Each telescopic leg strut is locked by two M5 screws, and they need something to pull on inside the inner tube. Please design it.

Datum: the inside face of that tube's wide wall. The tube is 43.6 x 18.2 mm inside. The wall is 2 mm thick, with two 5.5 mm holes on its centreline, 22 mm apart along the strut. The screws are 16 mm long. They pass a 6.35 mm clamp plate, the outer tube's 1.4 mm wall and this 2 mm wall. Each is tightened to 5 kN. The strut must not slip under 830 N; count on a friction of 0.15.

No spanner gets in once the strut is closed. The wall is soft aluminium and must not be dented. Screws are loosened for every new wearer, in damp surroundings. We use 200 a year.

One bar with both threads can't spin, which two loose nuts in a closed tube would do. A length of flat S235 steel, sawn, drilled and tapped, is enough, and its threads outlast aluminium ones when the strut is reset often. Zinc plating keeps them from rusting.

The screws have 16 − 9.75 = 6.25 mm left behind the wall. A 6.35 mm bar uses all of that without letting them stick out. Two screws at 5 kN press the tubes together with 10 kN; at 0.15, one rubbing face alone holds 1.5 kN against 830 N.

The bar is 12.7 mm wide and 36 mm long, with the threads 22 mm apart. Less the wall's two holes, about 410 mm² bear on the aluminium: 10,000 / 410 = 24 MPa, too little to dent it. The bar also slips easily into the 18 mm deep tube. Glue it over the wall's holes before the strut is closed, with a thin film kept out of the threads: otherwise it drops down the tube whenever both screws are out.

The model, in CadQuery:

```python
"""Nut bar. The origin is its middle: the face at y = +3.175 lies on the inside of the tube's wall, and z runs along the strut."""

import cadquery as cq

CLAMP_PITCH = 22
NUT_BAR = (12.7, 6.35, 36)
NUT_BAR_HOLES = [(0, s * CLAMP_PITCH / 2) for s in (-1, 1)]

result = (
    cq.Workplane("XY")
    .box(*NUT_BAR)
    .faces(">Y")
    .workplane(origin=(0, 0, 0))
    .pushPoints(NUT_BAR_HOLES)
    .hole(5)
)
```
